A 7.9 kg battery, 220 long, 190 wide and 115 high, rides in the hull of a washing robot and must stay put when the machine is tilted any way or carried on edge, yet come out by hand. The tray under it fits over four M5 studs in the hull floor, 170 x 140 mm apart about the battery's centre and 5 mm proud, and gives a straight strap across the battery's top two M5 threads, 254 mm apart lengthwise; foam pads 6 mm thick lie below and above the battery and are squeezed by 2 mm in all. It goes in through a hatch 216 mm wide, into a dry room, and 300 are built a year.

One piece of 2 mm 5052, cut and bent, does the whole job, and at this number it needs no tool.

The floor of the tray is 228 x 198 mm outside, which leaves the battery 2 mm of play all round and passes the hatch. Sides 25 mm high stop it sideways. Lengthwise, two tongues 60 mm wide do the same, and they run on up to carry the strap.

Their height follows from the stack: 2 + 6 + 115 + 6 - 2 = 127 mm. At that height each tongue turns outward in a 24 mm lip with a hole for an M5 clinch nut. A straight strap screwed down on the lips then squeezes the pads by just the 2 mm asked, however hard the screws are turned.

Four 5.5 mm holes drop over the studs. The lower pads hold the battery at least 6 mm above the hull floor, so the studs, 5 mm proud, and their thin nuts stay clear of it.

The model, in CadQuery:

```python
"""Battery tray."""

import cadquery as cq

SKIN_T, SKIN_R = 2, 2  # thickness of the sheet, and inside radius of its bends
BATTERY_L = 220
BATTERY_W = 190
BATTERY_H = 115
PAD_T = 6
PAD_SQUEEZE = 2
TRAY_L, TRAY_W, TRAY_SIDE, TRAY_TONGUE, TRAY_LIP = BATTERY_L + 8, BATTERY_W + 8, 25, 60, 24
TRAY_STUDS = (170, 140)
STUD_D = 5
TRAY_H = SKIN_T + 2 * PAD_T + BATTERY_H - PAD_SQUEEZE
STRAP_SCREWS = TRAY_L + 26
CLEAR = {3: 3.4, 4: 4.5, 5: 5.5, 6: 6.6, 8: 9}
CLINCH = {4: (5.4, 7.9, 2), 5: (6.4, 8.7, 2), 6: (8.7, 11, 4)}  # hole, body, height

x, bend = TRAY_L / 2, SKIN_R + SKIN_T
length = TRAY_L - 2 * bend
inside = (
    cq.Workplane("XY", origin=(0, 0, SKIN_T))
    .box(length, TRAY_W - 2 * SKIN_T, TRAY_SIDE - SKIN_T, centered=(True, True, False))
    .edges("|X and <Z")
    .fillet(SKIN_R)
)
tray = (
    cq.Workplane("XY")
    .box(length, TRAY_W, TRAY_SIDE, centered=(True, True, False))
    .edges("|X and <Z")
    .fillet(bend)
    .cut(inside)
)

# tongues with lips for the strap
lip = TRAY_H - SKIN_T
tongues = (
    cq.Workplane("XZ")
    .polyline([
        (-x - TRAY_LIP, lip), (-x, lip), (-x, 0), (x, 0), (x, lip), (x + TRAY_LIP, lip),
        (x + TRAY_LIP, TRAY_H), (x - SKIN_T, TRAY_H), (x - SKIN_T, SKIN_T),
        (-x + SKIN_T, SKIN_T), (-x + SKIN_T, TRAY_H), (-x - TRAY_LIP, TRAY_H),
    ])
    .close()
    .extrude(TRAY_TONGUE / 2, both=True)
)
# insides of the bends, then their outsides
tongues = (
    tongues.edges("|Y")
    .filter(lambda e: abs(e.Center().x) < x + 1 and 1 < e.Center().z < TRAY_H - 1)
    .fillet(SKIN_R)
)
tongues = (
    tongues.edges("|Y")
    .filter(lambda e: abs(e.Center().x) < x + 1 and not 1 < e.Center().z < TRAY_H - 1)
    .fillet(bend)
)

studs = (
    cq.Workplane("XY")
    .rarray(*TRAY_STUDS, 2, 2)
    .circle(CLEAR[STUD_D] / 2)
    .extrude(SKIN_T)
)
strap_screws = (
    cq.Workplane("XY", origin=(0, 0, lip))
    .pushPoints([(-STRAP_SCREWS / 2, 0), (STRAP_SCREWS / 2, 0)])
    .circle(CLINCH[5][0] / 2)
    .extrude(SKIN_T)
)

result = tray.union(tongues).cut(studs).cut(strap_screws)
```
